Needed: 1,000,000 sleeves a year that clamp a fibre cable's aramid yarn on a brass post and carry the end of a heat-shrink tube.

Take the sleeve's front face as zero, in mm. The post is 2.8 across and ends at 3.4. It has two grooves, 2.45 across and 0.5 wide, starting at 1.0 and 2.1. The yarn lies over it. The 1.6 jacket begins at 4.6 and runs on rearward. The tube grips from 4.7 over 3.5 of length; shrunk, its wall is about 0.3 there.

All this sits in a housing with 3.85 of height up to 3.9. The room then tapers from 3.8 to 3.2 across at 4.8, and stays 3.2.

The yarn must hold 50 N, from -20 to 60 °C.

Crimping asks for a metal that flows and stays put, so the sleeve is soft aluminium, 1050-H14. It is extruded cold from wire, pierced, and closed by a hexagon die at assembly.

The front is a cup of 3.7 mm outside and 3.1 mm bore, which slips over post and yarn. The die closes 3.2 mm of it to 3.29 mm across flats. The corners then measure 3.80 mm and still pass the 3.85 mm room. Two ridges in the die press the wall into the post's grooves, so the yarn is held by shape as well as by friction.

Behind the post the sleeve steps down to a stem, 2.3 mm outside and 1.8 mm inside. It clears the jacket by 0.1 mm a side and gives the tube its 3.5 mm of grip. With the tube on, the stem is about 2.95 mm across and fits the 3.2 mm bore.

The grip on the yarn is to be proved by pull tests.

The part in CadQuery (millimetres):

```python
"""Crimp sleeve. As crimped by a hexagon die, whose ridges sink it into the post's grooves."""

from math import cos, pi, radians, sqrt
import cadquery as cq

PLAY = 0.1
POST_Y = 26.0
CLIP_END = 28.2
POST_D = 2.8
GROOVE_D = 2.45
GROOVE_W = 0.5
GRIP_Z = (3.4, 4.5)
SLEEVE_Y, SLEEVE_D, SLEEVE_BORE, SLEEVE_L = CLIP_END + 0.2, 3.7, 3.1, 8.2
CRIMP_L, CUP_L, STEP_L, STEM_D, STEM_BORE = 3.2, 3.7, 0.9, 2.3, 1.8
CRIMP_AF = sqrt(pi / 4 * (SLEEVE_D**2 - SLEEVE_BORE**2 + POST_D**2) / cos(radians(30)))


def ring(outer, inner, length):
    return cq.Workplane("XY").circle(outer / 2).circle(inner / 2).extrude(length)


sleeve = (
    cq.Workplane("XZ")
    .polyline([
        (SLEEVE_BORE / 2, CRIMP_L), (SLEEVE_D / 2, CRIMP_L), (SLEEVE_D / 2, CUP_L + 0.2), (STEM_D / 2, CUP_L + STEP_L), (STEM_D / 2, SLEEVE_L),
        (STEM_BORE / 2, SLEEVE_L), (STEM_BORE / 2, CUP_L + STEP_L - 0.4), (SLEEVE_BORE / 2, CUP_L - 0.2),
    ])
    .close()
    .revolve(360, (0, 0), (0, 1))
)
crimp = (
    cq.Workplane("XY")
    .polygon(6, CRIMP_AF / cos(radians(30)))
    .circle(POST_D / 2)
    .extrude(CRIMP_L)
)
sleeve = sleeve.union(crimp)

for z in GRIP_Z:
    grip = POST_Y + z - SLEEVE_Y
    sleeve = sleeve.union(ring(POST_D, GROOVE_D, GROOVE_W).translate((0, 0, grip)))
    sleeve = sleeve.cut(ring(2 * SLEEVE_D, POST_D + PLAY, GROOVE_W / 2).translate((0, 0, grip + GROOVE_W / 4)))

result = sleeve
```
